Two M8 cable plugs have to be parked on the flat side of an air cylinder, where a fitter can push them in and pull them out by hand. Each plug has a 10 mm body with a waist 9 mm in diameter and 8.4 mm long, and lies parallel to the cylinder. Two sensor slots run along that side, 5 mm either side of its midline, with mouths 2.6 mm wide. The sensors' 2 mm leads come out of the slots beneath this part and must not be pinched. An M3 thread lies on the midline. To let a sensor in, one slot's mouth widens to 4.6 mm, up to 1 mm short of the thread's centre. Nothing may stand more than 20 mm off the cylinder, which can reach 80 °C. Yearly need: 300.

The plugs need a springy grip, and a flat outline can supply it, so I cut the part from acetal plate planed to 8 mm and drill one hole. Plate sold as 8 mm can be up to about 1 mm thicker, too thick for the waist. Eight millimetres fits the 8.4 mm waist, whose shoulders then stop the plug sliding along.

Each jaw is a 9 mm ring with a 1.5 mm wall and an 8.2 mm mouth. The waist spreads each arm by 0.4 mm as it snaps in, and a rounded lead-in starts it.

The slot mouths leave 7.4 mm of flat between them, so the foot is 7 mm wide. Where one mouth widens, a corner of the foot overhangs it by 0.8 mm for less than 3 mm of its length, which costs little of its seat. From it a 3 mm beam spans both slots with 4 mm of clear height, enough for the 2 mm leads. The plugs sit 27 mm apart and 10 mm off the cylinder, which leaves 17 mm between their bodies for fingers. One M3 screw through the foot holds it all.

The part in FreeCAD (millimetres):

```python
"""Plug clip."""

import math

import FreeCAD as App
import Part
from FreeCAD import Vector

M2_5 = (2.5, 0.45)
M3 = (3, 0.5)
M4 = (4, 0.7)
M5 = (5, 0.8)
M6 = (6, 1)
CLEARANCE_HOLE = {M2_5: 2.9, M3: 3.4, M4: 4.5, M5: 5.5, M6: 6.6}
PLUG_D = 10
PLUG_WAIST_D = 9
CLIP_T = 8
CLIP_FOOT_W = 7
CLIP_ARCH = 4
CLIP_SCREW_SEAT = 7
CLIP_OUT, CLIP_Y, CLIP_WALL, CLIP_MOUTH = 10, 13.5, 1.5, 8.2


def clip_outline():
    """A foot between the two slots, an arch over each lead, and two open jaws."""
    inner = PLUG_WAIST_D / 2
    outer = inner + CLIP_WALL
    flare = PLUG_D / 2
    mouth = CLIP_MOUTH / 2

    # Corners of a jaw, from its centre
    tip_x = (flare**2 - 2 * outer**2) / (2 * outer)
    tip_y = math.sqrt(outer**2 - tip_x**2)
    mid_y = (tip_y + mouth) / 2
    mid_x = math.sqrt(flare**2 - mid_y**2) - outer
    lip_x = math.sqrt(flare**2 - mouth**2) - outer
    throat_x = -math.sqrt(inner**2 - mouth**2)
    root_x = CLIP_OUT - CLIP_SCREW_SEAT
    root_y = math.sqrt(outer**2 - root_x**2)

    def line(a, b):
        return Part.LineSegment(a, b).toShape()

    def arc(a, b, c):
        return Part.Arc(a, b, c).toShape()

    foot = CLIP_FOOT_W / 2
    seat_y = CLIP_Y - root_y
    edges = [
        line(Vector(0, -foot, 0), Vector(0, foot, 0)),
        line(Vector(-CLIP_SCREW_SEAT, -seat_y, 0), Vector(-CLIP_SCREW_SEAT, seat_y, 0)),
    ]
    for side in (1, -1):

        def at(x, y):
            return Vector(x - CLIP_OUT, side * (y + CLIP_Y), 0)

        edges += [
            line(Vector(0, side * foot, 0), Vector(-CLIP_ARCH, side * foot, 0)),
            line(Vector(-CLIP_ARCH, side * foot, 0), at(outer, 0)),
            arc(at(outer, 0), at(0, outer), at(tip_x, tip_y)),
            arc(at(tip_x, tip_y), at(mid_x, mid_y), at(lip_x, mouth)),
            line(at(lip_x, mouth), at(throat_x, mouth)),
            arc(at(throat_x, mouth), at(inner, 0), at(throat_x, -mouth)),
            line(at(throat_x, -mouth), at(lip_x, -mouth)),
            arc(at(lip_x, -mouth), at(mid_x, -mid_y), at(tip_x, -tip_y)),
            arc(at(tip_x, -tip_y), at(0, -outer), at(root_x, -root_y)),
        ]
    return Part.Face(Part.Wire(Part.sortEdges(edges)[0]))


clip = clip_outline().extrude(Vector(0, 0, CLIP_T))
hole = Part.makeCylinder(
    CLEARANCE_HOLE[M3] / 2,
    CLIP_SCREW_SEAT,
    Vector(-CLIP_SCREW_SEAT, 0, CLIP_T / 2),
    Vector(1, 0, 0),
)

result = clip.cut(hole)
Part.show(result)
```
